- Job: keep the right thigh of an exoskeleton closed when it is set long, so that its frame and cables stay covered.
- Datum: hip axis; x forward, y up, z outward from the machine's inner face.
- The thigh is set from 370 to 490 mm. The upper cover ends at y −192; the lower one begins 230 mm above the knee, 241 on the wearer's side.
- The lower cover slides outside this piece. Its room is z 28.5 to 79.5, x about −41 to 58.
- Inside run a bar, x ±30 and z 46 to 66, and cables at x 32 to 42, z 31.3 to 76.7.
- The clamp screws draw on a loose nut plate, x ±7.7 and z 66 to 76, from 196 to 230 mm above the knee. It lies in a groove of the upper rail that is open outward at z 70, and this piece must keep it there.
- Fixing face on the upper rail: z 74.5, M3 threads at x ±23, y −147.
- From the wearer's side, a key must reach clamp screws at x 0 at every length. Two cuff legs, 10 wide and 12 high, enter at x ±25, 160 mm above the knee. A circuit board lies below z 46, up to 114 mm above the knee.
- No load but touch; 60 a year.

At 490 mm the covers leave a gap from y −192 to −260. A tube fixed to the upper rail closes it, from y −141 to −262. It measures 91 × 49 mm outside with 15 mm corners, which leaves 1 mm to the sliding cover's inner and outer faces.

The wall is only 1.5 mm, as it has to fit between that cover and the bar and cables. On the outer side it lies 1 mm over the nut plate, which so cannot leave its 4 mm deep groove at settings up to 458 mm. Beyond that the piece as drawn misses its need: the plate runs out below the tube, at 490 mm down to y −294. There only the sliding cover, 3.5 mm over the plate, still holds it, by a mere 0.5 mm. The outer wall must get a tongue, x ±10, down to y −294. At 370 mm this ends 76 mm above the knee, clear of the drive there. Sintered nylon makes such a thin tube standing up, without supports, and is tough enough for knocks.

The wearer's side is cut for everything that passes it. An 18 mm slot runs the whole length for the key. Two 11.5 mm slots rise from the lower end, because at 370 mm the cuff legs reach y −204. The last 8 mm are cut away there, since the board then comes up to y −256.

Two 9 mm bosses stand on the rail at z 74.5. The screw heads sink into them, so the cover slides past.

CAD program (OpenSCAD, mm):

```openscad
// Thigh shroud right.

$fn = 96;
eps = 0.01;

THIGH_RANGE = [370, 490];
LINK_IN = 46;
// closes the thigh at its longer settings
SHROUD = [-35, -78.5, 56, -29.5, 15];  // x0, y0, x1, y1, corner radius
SHROUD_WALL = 1.5;
SHROUD_TOP = -141;
SHROUD_END = -262;
SHROUD_SCREWS = [[-23, -147], [23, -147]];
CHANNEL_HALF = 20;
CHANNEL_WALL = 10;
KEY_WAY = 18;
LEDGE_OUT = 74.5;
CUFF_CENTRE = [12, 160, -72];
BOW_THICK = 12;
BOW_LEGS = [for (way = [-1, 1]) way * (CHANNEL_HALF + CHANNEL_WALL / 2)];

x0 = SHROUD[0];
y0 = SHROUD[1];
x1 = SHROUD[2];
y1 = SHROUD[3];
r = SHROUD[4];
wall = SHROUD_WALL;
leg_top = CUFF_CENTRE[1] + BOW_THICK / 2 - THIGH_RANGE[0];


module oblong(x0, y0, x1, y1, r) {
    offset(r = r)
        translate([x0 + r, y0 + r])
            square([x1 - x0 - 2 * r, y1 - y0 - 2 * r]);
}

module slot(a, b, wide) {
    hull()
        for (end = [a, b])
            translate(end) circle(d = wide);
}

// sketches seen from above: (forward, inward), raised upward
module level(start, end) {
    rotate([-90, 0, 0])
        translate([0, 0, start])
            linear_extrude(end - start) children();
}

module discs(spots, d, start, end) {
    for (spot = spots)
        translate([spot[0], spot[1], start])
            cylinder(d = d, h = end - start);
}

// A tube round the upper rail; the lower cover slides outside it
module thigh_shroud_right() {
    difference() {
        union() {
            difference() {
                level(SHROUD_END, SHROUD_TOP)
                    oblong(x0, y0, x1, y1, r);
                level(SHROUD_END - eps, SHROUD_TOP + eps)
                    oblong(x0 + wall, y0 + wall, x1 - wall, y1 - wall, r - wall);
            }
            discs(SHROUD_SCREWS, 9, LEDGE_OUT, -y0);
        }

        // clears the circuit board above the knee
        translate([x0 - 1, SHROUD_END - 1, 0])
            cube([x1 - x0 + 2, 8 + 1, LINK_IN]);

        linear_extrude(LINK_IN) {
            for (x = BOW_LEGS)
                slot([x, SHROUD_END], [x, leg_top], CHANNEL_WALL + 1.5);
            slot([0, SHROUD_END], [0, SHROUD_TOP + 1], KEY_WAY);
        }

        discs(SHROUD_SCREWS, 6.4, LEDGE_OUT + 2, -y0 + eps);
        discs(SHROUD_SCREWS, 3.4, LEDGE_OUT - eps, LEDGE_OUT + 2 + eps);
    }
}

thigh_shroud_right();
```
